Two steel tubes, 130 x 65 mm with 3 mm walls and 6 mm corners, meet at the knee of a gym machine's leg, where the leg turns through 51° about its wide direction. Both are mitred at 25.5°, and this piece goes between the cut faces. The knee carries 0.75 kN·m, which bends the 65 mm depth and tends to fold the wide walls in or out at the corner. The joint is welded all round, and the leg is then coated in an oven. The upper tube is otherwise closed, while the lower one is open through small threaded holes. The year's need is 600.

The bending puts about 0.75 kN·m / 62 mm = 12 kN into each wide wall. Where the wall turns 51°, 2 x 12 x sin 25.5° = 10.3 kN is left pushing square to it, and a 3 mm wall has little stiffness that way. A plate across the whole mitre carries that push from one wide wall to the other.

It is 6 mm S235. Spread over the 119 x 6 mm beside its centre hole, the push makes less than 15 MPa, and the edge is thick enough to weld to a tube on each side. The outline follows the cut faces: 130 mm by 65/cos 25.5° = 72 mm, with 6 mm corners.

An 11 mm hole in the middle joins the two hollows, so that hot air from the upper tube can leave through the lower one. The plate is laser cut and tumbled.

The model, in FreeCAD:

```python
"""Knee plate."""

from math import cos, radians
import FreeCAD as App
import Part
from FreeCAD import Vector

TUBE_R = 6
WIDE, DEEP = 130, 65  # outside of the leg's two tubes
THIN = 6
M10_HOLE = 11
LEG_RISE = 60
UPPER_RISE = 111
KNEE_MITRE = (UPPER_RISE - LEG_RISE) / 2
KNEE_PLATE = (DEEP / cos(radians(KNEE_MITRE)), WIDE)  # lies in the mitre, and keeps the wide walls from folding
size = KNEE_PLATE
thickness = THIN
centre_hole = M10_HOLE
corner = TUBE_R

plate = Part.makeBox(size[0], size[1], thickness, Vector(-size[0] / 2, -size[1] / 2, 0))
upright = [e for e in plate.Edges if e.BoundBox.ZLength > thickness / 2]
plate = plate.makeFillet(corner, upright)

result = plate.cut(Part.makeCylinder(centre_hole / 2, thickness))
Part.show(result)
```
